Crews slide a drone's battery into its pod from the front, on a carrier that this brief describes. x runs aft from the front tilt shaft, z up from the carrier's underside, y from the middle.

- Battery: 135 x 58 x 39 mm, 610 g. Its centre sits at x = -14, or 40 mm further aft with a heavy payload. Two 16 mm straps hold it in either place.
- Guides: slots 84.4 mm wide and 1.4 mm high, in frames at x = -45 to -42 and x = 84 to 87. The rear one must be found blind. Two 3 mm rails at y = ±18.5 run 1.4 mm below the carrier, which leaves room for the 1.2 mm straps, and ramp up to 0.2 mm below it between x = 60 and 80.
- Fixing: two M3 threads behind a face at x = -66, at y = ±11, z = -9.5, with the screws driven from the front.
- Ahead of x = -50, latch fingers move in to y = ±42 at this level.
- A 3 g landing must not bend it. 20 a year.

The guide slots suit a flat sheet, and the front face wants a tab, so this is one piece of 1 mm 5052, laser cut and bent once. 5052 takes the 1 mm inside bend without cracking.

The sheet is 84 mm wide in the guides. Its last 10 mm taper by 6 mm on each side, which centres it, and the rails' ramps lift it to the slots' height, so it finds the rear slots unseen. In front it narrows to 36 mm from the middle and less, clear of the latch fingers.

The tab is 36 mm wide and turns down 14.5 mm, with two 3.4 mm holes on the threads.

Strap slots lie at x = -26 and 30, under the battery in both of its places. Seven windows save weight. In a 3 g landing the battery presses with 18 N over a span of 126 mm; where the windows leave 34 mm of width, that would bend the sheet to 18 x 126 / 8 / 5.7 = 50 MPa, about a quarter of yield, even if the rails below bore nothing.

The part in FreeCAD (millimetres):

```python
"""Battery tray."""

import math
import FreeCAD as App
import Part
from FreeCAD import Vector

SIDES = (-1, 1)  # left, right
CLEAR_M3 = 3.4
FRONT_FRAME_X = -42
FRAME_RIM = (2, 6)
LEG_BLOCK = (24, 46)
SHEET_T, SHEET_BEND = 1, 1
TRAY_Z, TRAY_END_X, TRAY_HALF, TRAY_TAB_W, TRAY_SCREW, TRAY_TAPER = 106, 97, 42, 36, (11, 96.5), (10, 6)
TRAY_WINDOWS = [(-47, 0, 22, 26), (2, 0, 34, 24), (66, 0, 48, 26), (2, -31, 32, 13), (2, 31, 32, 13), (63, -31, 40, 13), (63, 31, 40, 13)]
BATTERY = (135, 58, 39)
STRAP_XS, STRAP_W, STRAP_T = (-26, 30), 16, 1.2


def rounded_polygon(corners):
    """A face on z = 0 from corners (x, y, radius)."""
    points = [Vector(x, y, 0) for x, y, _ in corners]
    bends = []  # start, middle and end of each corner's arc
    for i, (x, y, radius) in enumerate(corners):
        corner = points[i]
        if not radius:
            bends.append((corner, corner, corner))
            continue
        back = (points[i - 1] - corner).normalize()
        ahead = (points[(i + 1) % len(points)] - corner).normalize()
        half_angle = back.getAngle(ahead) / 2
        reach = radius / math.tan(half_angle)
        middle = corner + (back + ahead).normalize() * (radius / math.sin(half_angle) - radius)
        bends.append((corner + back * reach, middle, corner + ahead * reach))
    edges = []
    for (x, y, radius), bend, following in zip(corners, bends, bends[1:] + bends[:1]):
        if radius:
            edges.append(Part.Arc(*bend).toShape())
        edges.append(Part.LineSegment(bend[2], following[0]).toShape())
    return Part.Face(Part.Wire(edges))


def rounded_rectangle(x, y, length, width, radius):
    return rounded_polygon([(x + i * length / 2, y + j * width / 2, radius) for i, j in ((-1, -1), (1, -1), (1, 1), (-1, 1))])


DECK_EAR_X = FRONT_FRAME_X - FRAME_RIM[1]
TRAY_TAB_X = FRONT_FRAME_X - LEG_BLOCK[0]


def bent_tab(width, height):
    """A tab bent down from a sheet that lies on z = 0 and runs toward +x; its inner face is x = 0."""
    end = SHEET_BEND + 1
    section = rounded_polygon([(-SHEET_T, -height, 0), (0, -height, 0), (0, 0, SHEET_BEND), (end, 0, 0),
                               (end, SHEET_T, 0), (-SHEET_T, SHEET_T, SHEET_BEND + SHEET_T)])
    section.rotate(Vector(0, 0, 0), Vector(1, 0, 0), 90)
    section.translate(Vector(0, -width / 2, 0))
    return section.extrude(Vector(0, width, 0))


TRAY_TAB_H = TRAY_Z - TRAY_SCREW[1] + 5


def tray_sheet():
    bend = TRAY_TAB_X + SHEET_BEND
    run, rise = TRAY_TAPER  # the taper centres the tail for the slots, and the shoulders stay clear of the catches
    half = [(bend, TRAY_TAB_W / 2, 0), (bend + 3, TRAY_TAB_W / 2, 1), (bend + 3, TRAY_HALF - 2 * rise, 4), (DECK_EAR_X - 1, TRAY_HALF - rise, 2), (DECK_EAR_X - 1, TRAY_HALF, 2),
            (TRAY_END_X - run, TRAY_HALF, 4), (TRAY_END_X, TRAY_HALF - rise, 4)]
    up = Vector(0, 0, SHEET_T)
    sheet = rounded_polygon(half + [(x, -y, radius) for x, y, radius in half[::-1]]).extrude(up)
    openings = [rounded_rectangle(x, y, length, width, 6) for x, y, length, width in TRAY_WINDOWS]
    openings += [rounded_rectangle(x, side * (BATTERY[1] + STRAP_T) / 2, STRAP_W + 2, STRAP_T + 1.5, 1) for x in STRAP_XS for side in SIDES]
    return sheet.cut([opening.extrude(up) for opening in openings])


tab = bent_tab(TRAY_TAB_W, TRAY_TAB_H).translated(Vector(TRAY_TAB_X, 0, 0))
tray = tray_sheet().fuse(tab).removeSplitter()
holes = [Part.makeCylinder(CLEAR_M3 / 2, 4 * SHEET_T, Vector(TRAY_TAB_X - 2 * SHEET_T, side * TRAY_SCREW[0], TRAY_SCREW[1] - TRAY_Z), Vector(1, 0, 0))
         for side in SIDES]

result = tray.cut(holes).removeSplitter()
Part.show(result)
```
